The stick of a model excavator is a pair of equal plates, 19 mm wide overall, that swings between the boom's plates with 0.5 mm of play each side. Each plate must carry these points, measured from the stick pin with x toward the bucket: the stick ram's pin at (-37, 1.5), the bucket pin at (147, 0) and the bucket linkage's pin at (122.5, 1.5), all 2 mm in diameter; and at (25, 14.5) a 2.7 x 3 mm tongue of the bucket ram's plate, which turns. The bucket ram lies above the stick. Either ram gives up to 11 N, so a jammed stick sees about 410 N mm. A pupil joins the pair by hand, without glue. The yearly number is 20,000.

The plate is a lever with its fulcrum near one end. Bending is greatest at the stick pin, so the outline is deepest close to it and tapers to round ends of 8.5 mm radius at the tail and the tip. It is 196.5 mm long.

3 mm plywood, laser-cut, is strong enough with a good margin. Even if the whole 410 N mm acted on a section 17 mm deep with a slot in it, the pair would see 1.5 MPa.

The bucket ram's pivot lies above the back edge's taper, so it gets a 15 mm wide lug with 4.5 mm of wood beyond the hole's centre. Its hole is 4.15 mm, in which the tongue's corners, 4.04 mm across, can turn. The pins have 2.2 mm holes. Two slots of 4.9 x 2.9 mm, at x 18.5 and 97.5, grip the spacers that join the pair. One more 2.2 mm hole lies at x 49.5.

The part in CadQuery (millimetres):

```python
"""Stick side."""

from math import acos, atan2, cos, degrees, radians, sin
import cadquery as cq

T = 3  # plywood
GRIP = 0.1  # a slot is this much smaller than its tab; T is measured, and the programs posted again, for each batch of sheet
PIN_HOLE = 2.2
TRUNNION_HOLE = 4.15
TAB = 5  # tabs of the spacers
LUG_L, LUG_R = 15, 2.5  # lug for the bucket ram: side and corner radius
LUG_OVER = 4.5  # wood beyond a lug's hole centre
STICK_L = 147
TAIL_PIN, TAIL_R = cq.Vector(-37, 1.5), 8.5
STICK_BACK, STICK_BELLY = cq.Vector(-23, 12.5), cq.Vector(-10, -15)
STICK_TIP, STICK_TIP_R = cq.Vector(142.5, -0.5), 8.5
STICK_SPACERS = [(18.5, 1.5), (97.5, -0.5)]
STICK_SPARE_HOLE = (49.5, 1)
BUCKET_RAM_PIVOT = cq.Vector(25, 14.5)
ROCKER_PIN = cq.Vector(122.5, 1.5)


def polar(length, angle):
    return cq.Vector(length * cos(radians(angle)), length * sin(radians(angle)))


def heading(v):
    return degrees(atan2(v.y, v.x))


def tangent(point, centre, radius, side):
    """Where a line from point touches a circle; side 1 is anticlockwise from the point."""
    v = point - centre
    return centre + polar(radius, heading(v) + side * degrees(acos(radius / v.Length)))


def slot(tab):
    """Size of the slot that grips a tab."""
    return tab - GRIP, T - GRIP


BUCKET_PIN = cq.Vector(STICK_L, 0)

belly_tail = tangent(STICK_BELLY, TAIL_PIN, TAIL_R, -1)
belly_tip = tangent(STICK_BELLY, STICK_TIP, STICK_TIP_R, 1)
back_tip = tangent(STICK_BACK, STICK_TIP, STICK_TIP_R, -1)
back_tail = tangent(STICK_BACK, TAIL_PIN, TAIL_R, 1)
slot_l, slot_w = slot(TAB)

lug = (
    cq.Workplane(cq.Plane(origin=BUCKET_RAM_PIVOT, xDir=back_tip - STICK_BACK, normal=(0, 0, 1)))
    .center(0, LUG_OVER - LUG_L / 2)
    .rect(LUG_L, LUG_L)
    .extrude(T)
    .edges("|Z")
    .fillet(LUG_R)
)

side = (
    cq.Workplane("XY")
    .moveTo(belly_tail.x, belly_tail.y)
    .lineTo(STICK_BELLY.x, STICK_BELLY.y)
    .lineTo(belly_tip.x, belly_tip.y)
    .threePointArc(STICK_TIP + cq.Vector(STICK_TIP_R, 0), back_tip)
    .lineTo(STICK_BACK.x, STICK_BACK.y)
    .lineTo(back_tail.x, back_tail.y)
    .threePointArc(TAIL_PIN - cq.Vector(TAIL_R, 0), belly_tail)
    .close()
    .extrude(T)
    .union(lug)
    .pushPoints([(0, 0), TAIL_PIN, ROCKER_PIN, BUCKET_PIN, STICK_SPARE_HOLE])
    .circle(PIN_HOLE / 2)
    .cutBlind(T)
    .pushPoints([BUCKET_RAM_PIVOT])
    .circle(TRUNNION_HOLE / 2)
    .cutBlind(T)
    .pushPoints(STICK_SPACERS)
    .rect(slot_w, slot_l)
    .cutBlind(T)
)

result = side
```
